Four spacers at the back of an oven chamber hold a sheet-metal gas box upright, 80 mm in front of the blower's inlet plate, and carry a 5 kg cooling coil between the two. Measured from the inlet plate's front face, each spacer starts at a 7.5 mm hole in that 1 mm plate, behind which a fixed 12 mm post of stainless 304 has an M6 thread 12 mm deep, and ends at a 7.5 mm hole in the box's 1 mm back; a coil tube of 10 mm lies across it with its axis 40 mm out and 11 mm above the spacer's own. Everything is fitted and removed from the front, through the door, in nitrogen at up to 350 °C where grease is not allowed, and the yearly need is 480.

The spacer also clamps the inlet plate, so it has a male thread behind and a female one in front. It is turned from 12 mm bar of the galling-resistant stainless steel UNS S21800 (Nitronic 60), 80 mm between its end faces. At that diameter the coil's tube lies right on it, since 6 + 5 mm makes the 11 mm between axes.

- **Rear thread:** M6, 11 mm long. After the 1 mm plate, 10 mm enters the post and does not bottom. An undercut lets the shoulder seat flat.
- **Front thread:** M6, 12 mm deep, for the screw that holds the box.
- **Flats:** 10 mm across and 10 mm long, milled 51 to 61 mm from the plate. A spanner reaches them from the front, and the tube, at 35 to 45 mm, rests on full round bar.

With the coil's weight shared evenly, each spacer carries about 12 N at 40 mm. Even if the shoulder gave no help, the 4.5 mm undercut would see 490 / 8.9 = 55 MPa.

The bar is S21800 so that the spacer comes out again. The post and the box's screw are 304, and dry threads of 304 on 304 gall: after a time at 350 °C either one can seize, and a 304 spacer may then shear at its undercut and leave its thread in the fixed post. In dry galling tests at room temperature, 304 galls on itself at about 14 MPa, while S21800 on 304 stands over 340 MPa, so it serves both threads without grease. It costs more than 304 and is cut more slowly.

CAD program (build123d, mm):

```python
"""Plenum stud, of stainless steel UNS S21800 (Nitronic 60): its threads run dry on 304 and must not gall."""

import math
from build123d import *

G18, G14, G38 = 9.728, 13.157, 16.662  # ISO 228 pipe threads
GL45 = 45
PITCH = {3: 0.5, 4: 0.7, 5: 0.8, 6: 1, 8: 1.25, 20: 1.5, GL45: 4, G18: 0.907, G14: 1.337, G38: 1.337}  # M20 is fine
RUN_OUT, DRILL_POINT = 3, 118  # pitches of core hole beyond a blind thread, and the angle of its point
PLENUM_Y = 826
INLET_Y = 906
STUD_D, STUD_THREAD = 12, 12  # standoffs in the chamber
STUD_FLATS = 10
STUD_FLATS_AT = INLET_Y - PLENUM_Y - 24
UP = (0, 0, 1)
SIDES = (-1, 1)
ON, UNDER = (Align.CENTER, Align.CENTER, Align.MIN), (Align.CENTER, Align.CENTER, Align.MAX)
CUT = Mode.SUBTRACT


def at(x, y, z, way=UP):
    """A place whose z looks that way; on an upright face its y is up."""
    return Location(Plane((x, y, z), x_dir=(1, 0, 0) if way[2] else (-way[1], way[0], 0), z_dir=way))


def core(d):
    """The tapping drill for a thread."""
    return round(d - PITCH[d], 1)


def tapped(d, depth, *places):
    """Blind threads under these places, each with its core hole and the drill's point beyond it."""
    r, floor = core(d) / 2, depth + RUN_OUT * PITCH[d]
    with Locations(*places):
        Cylinder(d / 2, depth, align=UNDER, mode=CUT)
        Cylinder(r, floor, align=UNDER, mode=CUT)
        with Locations((0, 0, -floor)):
            Cone(0, r, r / math.tan(math.radians(DRILL_POINT / 2)), align=UNDER, mode=CUT)


def relief(d):
    """The length of the undercut between a thread and its shoulder."""
    return math.ceil(3 * PITCH[d]) / 2


def half_section(*points):
    """The outline (radius, z) of a turned piece."""
    with BuildSketch(Plane.XZ) as section:
        Polygon(*points, align=None)
    return section.sketch


def threaded_end(d, length, z=0):
    """Hangs under a shoulder at z, with its undercut and chamfer."""
    r, deep, neck, tip = d / 2, 0.75 * PITCH[d], z - relief(d), z - length
    return half_section((0, z), (0, tip), (r - deep, tip), (r, tip + deep), (r, neck), (r - deep, neck), (r - deep, z))


def standoff(length):
    """Round bar, tapped M6 at its top."""
    with BuildPart() as post:
        Cylinder(STUD_D / 2, length, align=ON)
        chamfer(post.edges().group_by(Axis.Z)[-1], 0.3)
        tapped(6, STUD_THREAD, (0, 0, length))
    return post.part


with BuildPart() as stud:
    add(standoff(INLET_Y - PLENUM_Y))
    revolve(threaded_end(6, STUD_THREAD - 1), Axis.Z)
    with Locations(*[at(s * STUD_FLATS / 2, 0, STUD_FLATS_AT, (s, 0, 0)) for s in SIDES]):
        Box(STUD_D, STUD_FLATS, STUD_D, align=ON, mode=CUT)  # for a spanner

result = stud.part
```
